On the right of a serving robot a steel upright, 50×15, needs covering on the side where the food stands. Datum: floor midway between the wheels, x forward, y left, mm. The upright leans back 7.5°, axis x 29 at z 0.
- Its inner face: y −203 below z 392, −220 from 428 to 910, −203 above 946.
- At z 307, 520 and 777 it carries tray supports on 3 mm spacers, 10 across, 9 either side of the axis, with 5 mm dowels 19 either side.
- An outer skin, 95 wide, has bosses for 2.9 tapping screws, ends at y −222, 36 either side of the axis, z 480, 680, 865. Its inside: y −235.5 from z 407 to 922, −220 above 954.
- Below z 389 a foot's inside lies at y −220.5, widening evenly to −221.9 at z 260.5.
- Neighbours end at z 260.5 and begin at z 952.2.
It gets wiped daily; temperature varies by 20 K. 3,000 yearly.

The cover is a channel, open towards the outer skin, moulded in PC-ABS 2.5 mm thick. Its face follows the upright at y = −200 and −217. That leaves 0.5 mm to the tube and brings the face level with the spacers, so a tray support covers its window without clamping the skin.

A part 690 mm high has to grow somewhere. The middle window, 43.6 × 10.4, fits closely round dowels and spacers and places the skin. The other two are 13 high and let it move. The upper end lies 435 mm away and moves 435 × 0.000075 × 20 = 0.65 mm, and each end has 0.8 mm free.

Six wells, 3 mm deep, keep the screw heads below the face, out of the cloth's way. The channel's sides have 1.5° of draft for a pull towards the trays, and sit just inside the outer skin's edges. Above the top support the face has a shallow oval recess.

The model, in CadQuery:

```python
"""Right inner skin."""

import math
import cadquery as cq

WALL, SHELL_WALL, GAP = 2.5, 3, 0.2
END_GAP = 0.8  # at the ends of the long skins, for shrinkage and warmth
SIDES = (1, -1)  # left, right
BASE_Y = 234
BASE_TAPER = 3
SKIRT_Z = 25
DECK_Z = 255
LEDGE_Z = DECK_Z + SHELL_WALL
RIM_Z = LEDGE_Z + WALL
FOOT_Z = 389
LEAN, ARCH_X, ARCH_W = 7.5, 29, 95
ARCH_Y, NARROW_Y = 238, 222.5  # outer face beside the trays, and above the upper jog
LOW_JOG, HIGH_JOG, SEAM_Z = (391, 407), (922, 954), 961  # the outer skin's steps, and the seam at its upper end
INNER_Y, INNER_NARROW_Y = 217, 200
INNER_LOW_JOG, INNER_HIGH_JOG, INNER_SEAM_Z = (401, 437), (901, 937), 952
SKIN_SCREW_A, SKIN_SCREW_Z = 36, (480, 680, 865)
SKIN_WINDOWS = ((44, 13), (43.6, 10.4), (44, 13))  # behind the tray supports: the middle one places the skin, the others let it grow
SKIN_OVAL, SKIN_OVAL_Z = (26, 8, 1), 843  # a recess in the face, above the top tray
TRAY_LEVELS = [(324, 0), (537, 19), (794, 19)]
SUPPORT_BOLT_Z = 17


def sin(degrees):
    return math.sin(math.radians(degrees))


def cos(degrees):
    return math.cos(math.radians(degrees))


def tan(degrees):
    return math.tan(math.radians(degrees))


def arch_x(z, a=0.0):
    """x of the arch at height z, a ahead of its middle plane."""
    return ARCH_X - z * tan(LEAN) + a / cos(LEAN)


def base_y(z):
    return BASE_Y - (z - SKIRT_Z) * tan(BASE_TAPER)


ARCH = cq.Plane(origin=(ARCH_X, 0, 0), xDir=(cos(LEAN), 0, sin(LEAN)), normal=(-sin(LEAN), 0, cos(LEAN)))  # x fore and aft, z up the uprights
FOOT_Y = base_y(RIM_Z) + GAP + SHELL_WALL  # the foot's outer face at RIM_Z
FOOT_DRAFT = 0.6


def outline(points):
    """A sketch through (x, y) or (x, y, corner radius)."""
    corners = [p[:2] for p in points]
    sketch = cq.Sketch().polygon([*corners, corners[0]])
    for p in points:
        if len(p) > 2 and p[2]:
            sketch = sketch.reset().vertices(cq.selectors.NearestToPointSelector((p[0], p[1], 0))).fillet(p[2])
    return sketch.reset()


def beside(points, distance):
    """The line that runs at a distance to the left of (x, y, radius) points; the radii stay concentric."""
    spots = [cq.Vector(*p[:2]) for p in points]
    ways = [(b - a).normalized() for a, b in zip(spots, spots[1:])]
    moved = []
    for point, spot, before, after in zip(points, spots, [ways[0], *ways], [*ways, ways[-1]]):
        to = spot + cq.Vector(-before.y - after.y, before.x + after.x) * (distance / (1 + before.dot(after)))
        moved.append((to.x, to.y, point[2] - math.copysign(1, before.cross(after).z) * distance if len(point) > 2 and point[2] else 0))
    return moved


def lengthwise(sketch, x0=-300, x1=300):
    """A sketch in y and z, drawn along the robot."""
    return cq.Workplane("YZ", origin=(x0, 0, 0)).placeSketch(sketch).extrude(x1 - x0)


def foot_y(z):
    return FOOT_Y - (z - RIM_Z) * tan(FOOT_DRAFT)


def outer_line():
    """The outer skin's outer face, upward."""
    lap = foot_y(FOOT_Z - 5) + GAP + WALL
    return [(lap, FOOT_Z - 5), (lap, LOW_JOG[0], 3), (ARCH_Y, LOW_JOG[1], 10), (ARCH_Y, HIGH_JOG[0], 16), (NARROW_Y, HIGH_JOG[1], 12), (NARROW_Y, SEAM_Z + GAP - END_GAP)]


def inner_line():
    """This cover's face towards the trays, upward."""
    return [(INNER_NARROW_Y, RIM_Z + END_GAP), (INNER_NARROW_Y, INNER_LOW_JOG[0], 12), (INNER_Y, INNER_LOW_JOG[1], 12), (INNER_Y, INNER_HIGH_JOG[0], 12), (INNER_NARROW_Y, INNER_HIGH_JOG[1], 12), (INNER_NARROW_Y, INNER_SEAM_Z + GAP - END_GAP)]


def skin_screws():
    return [(arch_x(z, k * SKIN_SCREW_A), z) for z in SKIN_SCREW_Z for k in SIDES]


def channel_body(inset=0.0, past=0.0, out=240):
    """This cover's body, open toward the outer skin."""
    line = beside(inner_line(), -inset)
    low, high = line[0][1] - past, line[-1][1] + past
    half = lambda y: ARCH_W / 2 - 1 - inset - (ARCH_Y - y) * tan(1.5)
    upright = (
        cq.Workplane(ARCH)
        .polyline([(-half(190), 190), (half(190), 190), (half(out + 1), out + 1), (-half(out + 1), out + 1)])
        .close()
        .extrude(1200)
    )
    return lengthwise(outline([(line[0][0], low), *line[1:-1], (line[-1][0], high), (out, high), (out, low)])).intersect(upright)


def skin_wells(wall=0.0):
    radius, length = 3.3 + wall, 4
    y = INNER_Y + (1 if wall else -1)
    return [
        cq.Solid.makeCone(radius, radius - length * tan(3), length, cq.Vector(x, y, z), cq.Vector(0, 1, 0))
        for x, z in skin_screws()
    ]


def skin_oval():
    return (
        cq.Workplane("XZ", origin=(0, INNER_Y + SKIN_OVAL[2], 0))
        .center(arch_x(SKIN_OVAL_Z), SKIN_OVAL_Z)
        .slot2D(*SKIN_OVAL[:2])
        .extrude(SKIN_OVAL[2] + 1)
    )


def make_left_inner_skin():
    under = beside(outer_line(), WALL + GAP)
    edge = [(foot_y(RIM_Z) - SHELL_WALL - GAP, RIM_Z), (foot_y(FOOT_Z) - SHELL_WALL - GAP, FOOT_Z + GAP), (*under[1][:2], 0), *under[2:]]
    skin = (
        channel_body()
        .cut(channel_body(WALL, 1, 241))
        .intersect(lengthwise(outline([*edge, (190, SEAM_Z), (190, RIM_Z)])))
    )
    for boss in skin_wells(2):
        skin = skin.union(cq.Workplane(obj=boss))
    for well in skin_wells():
        skin = skin.cut(cq.Workplane(obj=well))
    skin = skin.cut(skin_oval())
    skin = skin.cut(cq.Workplane("XZ", origin=(0, 230, 0)).pushPoints(skin_screws()).circle(3.2 / 2).extrude(40))
    for (z, _), (width, height) in zip(TRAY_LEVELS, SKIN_WINDOWS):
        bolt_z = z - SUPPORT_BOLT_Z
        window = cq.Workplane("XY").box(width, 40, height).edges("|Y").fillet(4)
        skin = skin.cut(window.translate((arch_x(bolt_z), 210, bolt_z)))
    return skin


result = make_left_inner_skin().mirror("XZ")
```
